Needed: a cover for the place where a servo motor's power lead enters its body. It turns the cores into the body, keeps water out and takes an 80 N pull on the lead.

Origin: on the motor's flat face, midway between two M2 threads at y = ±7 mm, each 3 mm deep. x runs along the lead to its exit, z away from the motor.

- Lead: 6.5 mm jacket, axis at z = 5.6. A ring crimped on it, 7.6 mm across and 2.5 mm long, has its front face at x = 10.2.
- Rubber bush round the lead: 4.1 mm radius, from x = 11.4 to 16, with a wider collar as far as x = 12.9.
- Rubber gasket on the face: 1 mm thick, to be pressed to 0.8 mm. Under it, at x = 5, runs the seam between the motor's frame and its rear housing; seam and gasket are bedded in liquid gasket.
- Cores enter the body at x = -0.1.
- An earth screw at x = -10.5 stands 3.3 mm high and must be covered.
- Height available: 15 mm. Surface: up to 96 °C.
- 20,000 a year.

The shape is a hollow box with a rib and arches, close to live cores and hot metal. Flame-retardant PBT with 30% glass, injection-moulded with 1.3 mm walls, does it in one piece.

The pull decides the inside. A rib 1.1 mm thick stands right in front of the crimp ring, with an arch for the 6.5 mm jacket. The ring's upper half bears on about 6 mm², so 80 N gives 13 MPa. The rib's root is rounded 0.3 mm on the loaded side.

In the front wall a second arch, of 4 mm radius, squeezes the bush by 0.1 mm. Both arches' sides lean 4 degrees, because the mould's halves shut on each other at the one in the front wall.

Feet at the screws reach 0.8 mm below the rim and stand on the metal. They set the gasket's squeeze and keep the screws' clamping force off the rubber. The heads sit in recesses at 3.6 mm, outside the seal.

The box is 11 mm high over the lead. A tail only 6 mm high covers the earth screw, with 1.4 mm to spare above its head.

The part in FreeCAD (millimetres):

```python
"""Power outlet."""

import math
import FreeCAD as App
import Part
from FreeCAD import Vector

SQUARE = 40
EDGE_R = 0.8
AXIS_HEIGHT = 31
SHUT_OFF = 4  # the lean of a moulded window's edges, where the tool's halves shut on each other
LEAD_D = 6.5
OUTLET_REAR, OUTLET_HALF, OUTLET_WALL, OUTLET_DRAFT = -4.8, 9, 1.3, 1
OUTLET_CORNER_R = 1.8
OUTLET_SCREW_Y, OUTLET_SEAT_H, OUTLET_RECESS_R = 7, 3.6, 2.2
OUTLET_TAIL, OUTLET_TAIL_HALF, OUTLET_TAIL_H = -15.3, 4.8, 5.6
ROOF_R, ROOM_CORNER_R, RIB_ROOT_R = OUTLET_WALL / 2, 1, 0.3  # inside corners
GASKET_T = 0.8
BUSH_R = 4.1
BUSH_INSIDE = 3.1
BUSH_OUTSIDE = 1.5
RIB_AT, RIB_T, JACKET_INSIDE = 3.2, 1.1, 7  # from the outlet's front
POWER_OUTLET = dict(height=AXIS_HEIGHT - SQUARE / 2, front=14.5)
CLEARANCE = {1.6: 1.8, 2: 2.3, 2.5: 2.9}


def polar(radius, angle):
    return radius * math.cos(math.radians(angle)), radius * math.sin(math.radians(angle))


def slope(length, degrees):
    return length * math.tan(math.radians(degrees))


def outline(*arcs):
    """A closed wire through arcs (x, y, radius, first angle, last angle), with lines between those that don't meet."""
    points = [
        [Vector(x, y, 0) + Vector(*polar(radius, angle), 0) for angle in (first, (first + last) / 2, last)]
        for x, y, radius, first, last in arcs
    ]
    edges = []
    for arc, following in zip(points, points[1:] + points[:1]):
        edges.append(Part.Arc(*arc).toShape())
        if (following[0] - arc[2]).Length > 1e-6:
            edges.append(Part.LineSegment(arc[2], following[0]).toShape())
    return Part.Wire(edges)


def drafted(plan, base, height, taper=OUTLET_DRAFT):
    """A solid on a plan, which is a function of its inset; a negative height goes down."""
    start, end = plan(0), plan(slope(abs(height), taper))
    start.translate(Vector(0, 0, base))
    end.translate(Vector(0, 0, base + height))
    return Part.makeLoft([start, end], True, True)


def round_top(shape, top, radius):
    return shape.makeFillet(radius, [e for e in shape.Edges if e.BoundBox.ZMin > top - 0.01])


def outlet_plan(size, inset=0):
    """The outlet seen from below."""
    rear, front = OUTLET_REAR + OUTLET_CORNER_R, size["front"] - OUTLET_CORNER_R
    half, radius = OUTLET_HALF - OUTLET_CORNER_R, OUTLET_CORNER_R - inset
    return outline(
        (front, -half, radius, -90, 0),
        (front, half, radius, 0, 90),
        (rear, half, radius, 90, 180),
        (rear, -half, radius, 180, 270),
    )


def outlet_tail(inset=0, end=OUTLET_TAIL_HALF):
    """The low tail that covers the earth screw."""
    radius = OUTLET_TAIL_HALF - inset
    return outline(
        (end - OUTLET_TAIL_HALF, 0, radius, -90, 90),
        (OUTLET_TAIL + OUTLET_TAIL_HALF, 0, radius, 90, 270),
    )


def screw_recesses(radius, base, height, taper):
    """Drafted slots round both screws, open to the outlet's sides."""
    def plan(inset):
        return outline(
            (0, OUTLET_SCREW_Y, radius - inset, 180, 360),
            (0, OUTLET_SCREW_Y + 2 * radius, radius - inset, 0, 180),
        )

    recess = drafted(plan, base, height, taper)
    return Part.makeCompound([recess, recess.rotated(Vector(0, 0, 0), Vector(0, 0, 1), 180)])


def lead_height(size):
    return size["height"] - OUTLET_WALL - BUSH_R


def bush_start(size):
    return size["front"] - BUSH_INSIDE


def jacket_end(size):
    return size["front"] - JACKET_INSIDE


def crimp_ring_at(size):
    """The ring's front face, which bears on the outlet's rib."""
    return size["front"] - RIB_AT - RIB_T


def arch(size, radius, start):
    """An arch round the lead that widens down to the motor's face, from start to the end of the bush."""
    half, rise = polar(radius, SHUT_OFF)
    spring = lead_height(size) + rise
    foot = half + slope(spring, SHUT_OFF)
    left, right = Vector(start, -half, spring), Vector(start, half, spring)
    sides = Part.makePolygon([left, Vector(start, -foot, 0), Vector(start, foot, 0), right])
    top = Part.Arc(right, Vector(start, 0, lead_height(size) + radius), left).toShape()
    profile = Part.Face(Part.Wire(sides.Edges + [top]))
    return profile.extrude(Vector(size["front"] + BUSH_OUTSIDE - start, 0, 0))


def room_plan(size, inset=0):
    """The hollow between the outlet's walls and its screw bosses, with all its corners rounded."""
    margin = OUTLET_WALL + ROOM_CORNER_R
    rear, front, half = OUTLET_REAR + margin, size["front"] - margin, OUTLET_HALF - margin
    boss = OUTLET_RECESS_R + OUTLET_WALL
    reach = boss + ROOM_CORNER_R  # from a screw to the centre of a corner that touches its boss
    front_angle = math.degrees(math.asin((OUTLET_SCREW_Y - half) / reach))
    rear_angle = math.degrees(math.acos(-rear / reach))
    beside = polar(reach, front_angle)[0]
    behind = OUTLET_SCREW_Y - polar(reach, rear_angle)[1]
    corner_r, boss_r = ROOM_CORNER_R - inset, boss + inset
    return outline(
        (front, -half, corner_r, -90, 0),
        (front, half, corner_r, 0, 90),
        (beside, half, corner_r, 90, 180 - front_angle),
        (0, OUTLET_SCREW_Y, boss_r, -front_angle, rear_angle - 180),
        (rear, behind, corner_r, rear_angle, 180),
        (rear, -behind, corner_r, 180, 360 - rear_angle),
        (0, -OUTLET_SCREW_Y, boss_r, 180 - rear_angle, front_angle),
        (beside, -half, corner_r, 180 + front_angle, 270),
    )


def hollow(plan, depth):
    """A drafted hollow over the gasket, rounded into its roof."""
    return round_top(drafted(plan, GASKET_T, depth), GASKET_T + depth, ROOF_R)


def outlet_room(size):
    """What the outlet encloses: the hollow between its walls, screw bosses and rib, and the arches for jacket and bush."""
    roof, rib = size["height"] - OUTLET_WALL, crimp_ring_at(size)
    room = hollow(lambda inset: room_plan(size, inset), roof - GASKET_T)

    # the rib that takes a pull on the lead
    lean = slope(roof, OUTLET_DRAFT / 2)
    profile = Part.makePolygon([
        Vector(rib, -SQUARE / 2, roof),
        Vector(rib + RIB_T, -SQUARE / 2, roof),
        Vector(rib + RIB_T - lean, -SQUARE / 2, 0),
        Vector(rib + lean, -SQUARE / 2, 0),
        Vector(rib, -SQUARE / 2, roof),
    ])
    room = room.cut(Part.Face(profile).extrude(Vector(0, SQUARE, 0)))
    root = [
        e for e in room.Edges
        if e.BoundBox.XMin > rib - 0.1 and e.BoundBox.XMax < rib + RIB_T / 2 and e.CenterOfMass.z > GASKET_T + 0.01
    ]
    room = room.makeFillet(RIB_ROOT_R, root)  # the root that this pull stretches

    # the tail's hollow ends inside the room, clear of the screw bosses
    tail = hollow(
        lambda inset: outlet_tail(OUTLET_WALL + inset, OUTLET_TAIL_HALF - OUTLET_WALL),
        OUTLET_TAIL_H - OUTLET_WALL - GASKET_T / 2,
    )
    return room.multiFuse([
        tail,
        arch(size, LEAD_D / 2, jacket_end(size)),
        arch(size, BUSH_R - 0.1, bush_start(size)),
    ]).removeSplitter()


size = POWER_OUTLET


def plan(inset):
    return outlet_plan(size, inset)


cover = drafted(plan, GASKET_T, size["height"] - GASKET_T)
cover = round_top(cover, size["height"], EDGE_R)
cover = cover.fuse(drafted(outlet_tail, GASKET_T, OUTLET_TAIL_H - GASKET_T / 2)).removeSplitter()
cover = cover.cut(outlet_room(size))

# feet: the screws clamp plastic on metal, outside the seal
feet = screw_recesses(OUTLET_RECESS_R, GASKET_T, -GASKET_T, OUTLET_DRAFT)
feet = feet.common(drafted(plan, GASKET_T, -GASKET_T))
cover = cover.fuse(feet).removeSplitter()

cover = cover.cut(screw_recesses(OUTLET_RECESS_R, OUTLET_SEAT_H, size["height"], -OUTLET_DRAFT))
for y in (-OUTLET_SCREW_Y, OUTLET_SCREW_Y):
    cover = cover.cut(Part.makeCylinder(CLEARANCE[2] / 2, OUTLET_SEAT_H, Vector(0, y, 0)))

result = cover.removeSplitter()
Part.show(result)
```
